- What it does: closes one side of a welded vacuum chamber and passes the chamber's heat to a heat sink.
- Datum: the wall's inner face, at its front end.
- Floor and roof: 89 apart; their side edges stand 12 outward from the datum face. The wall is welded between them.
- Front flange at 0, back plate at 212 along the depth; both welded on.
- Heat sink outside: bears on floor, wall and roof together, in a plane 11.5 outward. Its base runs from 42 to 208 along the depth.
- Load: 1 bar over 89 × 212, 1.9 kN.
- Long seams are welded from outside and must be vacuum-tight, with no gap that traps air.
- Inside: oxygen and CF4 plasma.
- 300 a year, for left and right sides.

Pressure doesn't settle the thickness here: across the 89 mm span, 0.75 × 0.101 × 89² / 11.5² gives only 4.5 MPa. What settles it is the heat sink, which needs wall, floor and roof in one plane. So the wall is 12 mm 6061 plate, which conducts heat well, flush with its neighbours' edges. After welding, one cut of 0.5 mm across all three makes the seat, 174 long and open to the rear end.

Both long outer edges are bevelled 10 × 10. That leaves a 2 mm root, thin enough to melt through from outside, so the seam closes right to the vacuum side and traps no air.

The bevels are alike and the seat runs the full height, so the same plate serves left and right. It stays bare, because paint would shed into the plasma.

CAD program (build123d, mm):

```python
"""Chamber wall. Its inner face lies on z = 0, with the origin in its middle: y runs to the rear, and the front end is at y = -106.
The long edges are bevelled for the welds."""

from build123d import *

ROOM_D = 222
ROOM_H = 89
WALL = 12
WELD_BEVEL = 10
FLANGE_T = 10
BODY_L = ROOM_D - FLANGE_T
BRACKET_Y = 125
COOLER_SEAT_L = 174
COOLER_SUNK = 0.5
UP = (Align.CENTER, Align.CENTER, Align.MIN)
DOWN = (Align.CENTER, Align.CENTER, Align.MAX)
CUT = Mode.SUBTRACT

with BuildPart() as wall:
    Box(ROOM_H, BODY_L, WALL, align=UP)
    chamfer(wall.edges().filter_by(Axis.Y).group_by(Axis.Z)[-1], WELD_BEVEL)
    with Locations((0, BRACKET_Y - BODY_L / 2, WALL)):  # the heat sink's seat
        Box(ROOM_H, COOLER_SEAT_L, COOLER_SUNK, align=DOWN, mode=CUT)

result = wall.part
```
